A sprung outlet valve slides in a small chamber behind a spray nozzle, and the chamber's rear end must be closed. Distances are inward from that end. The bore there is 9.4, with a ring groove 0.9 in, and the chamber is 11.4 outside. The valve's back face lies 11.7 in when shut, with a recess 5.7 across and 2 deep; it must move back 1 and no further. Its spring, 7.8 outside and 6.2 inside, has to end 3 in. At 5 bar, valve and spring push on the closure with 32 N. The room behind the valve must stay open to the air, or the valve could not move freely. A wall stands 1.6 behind the chamber. 2,000,000 a year.

The closure has four tasks: to seat the spring, and to guide, stop and vent the valve. One PP moulding does them all.

A plug 3 long presses into the bore with 0.1 of grip, and its inner face seats the spring. A 0.12 ring barb snaps into the groove and holds against the 32 N. The flange behind is 1 thick, which clears the wall, and 11.2 across.

A stem runs 12.7 in, about 5 across, with 0.4 or more to the spring's coils. Its tip enters the valve's recess by 1, so it guides the valve, and stands 1 short of the recess's floor, which sets the lift. The stem is a tube with a 2.5 bore, so air passes through it. The mould parts through the axis, which frees the barb, and a side pin forms the hollow.

CAD program (OpenSCAD, mm):

```openscad
/*
Valve cap. Its hollow stem guides and stops the valve, and vents the room behind it.

The origin is on the axis at the chamber's rear end; Z points outward, so places inside the chamber are negative.
*/

$fn = 96;

DRAFT = 0.6;
SLOPE = tan(DRAFT);
WALL = 1.4;
GRIP = 0.1;  // on the diameter of press fits
RING = 0.12;  // height of the ring barbs that keep press fits from working loose
LIP_L = 2.8;
LIP_LEAD = 0.15;
PISTON_WALL = 1.5;
PLUG_BARB = 0.9;
VALVE_BORE = 9;
VALVE_LIFT = 1;
VALVE_CROWN = 5;
PLUG_L = 3;
SPOUT_END = 20.2;
VALVE_LIP = VALVE_CROWN - LIP_L + LIP_LEAD;
PLUG_D = VALVE_BORE + 2 * SLOPE * (SPOUT_END - VALVE_LIP);
BARREL_R = VALVE_BORE / 2 + WALL;

r = (PLUG_D + GRIP) / 2;
stem = VALVE_CROWN + PISTON_WALL + VALVE_LIFT - SPOUT_END;

// Profile of the ring barb on a plug of diameter d; the flank that holds lies upward, at 30 degrees to the axis
module barb(d, crest) {
    root = d / 2 - 0.2;
    tip = d / 2 + RING;
    polygon([[root, crest - 1.9], [tip - 0.02, crest - 0.4], [tip, crest], [root, crest + 0.55]]);
}

module cap() {
    polygon([
        [1.25, stem], [2.5, stem], [2.65, -PLUG_L], [r - 0.25, -PLUG_L], [r - SLOPE * (PLUG_L - 0.5), 0.5 - PLUG_L],
        [r, 0], [BARREL_R - 0.3, 0], [BARREL_R - 0.3, 1],
        [r - 1.3, 1], [r - 1.4, WALL - PLUG_L], [1.4, WALL - PLUG_L],
    ]);
}

rotate_extrude() {
    union() {
        cap();
        barb(2 * r, -PLUG_BARB);
    }
}
```
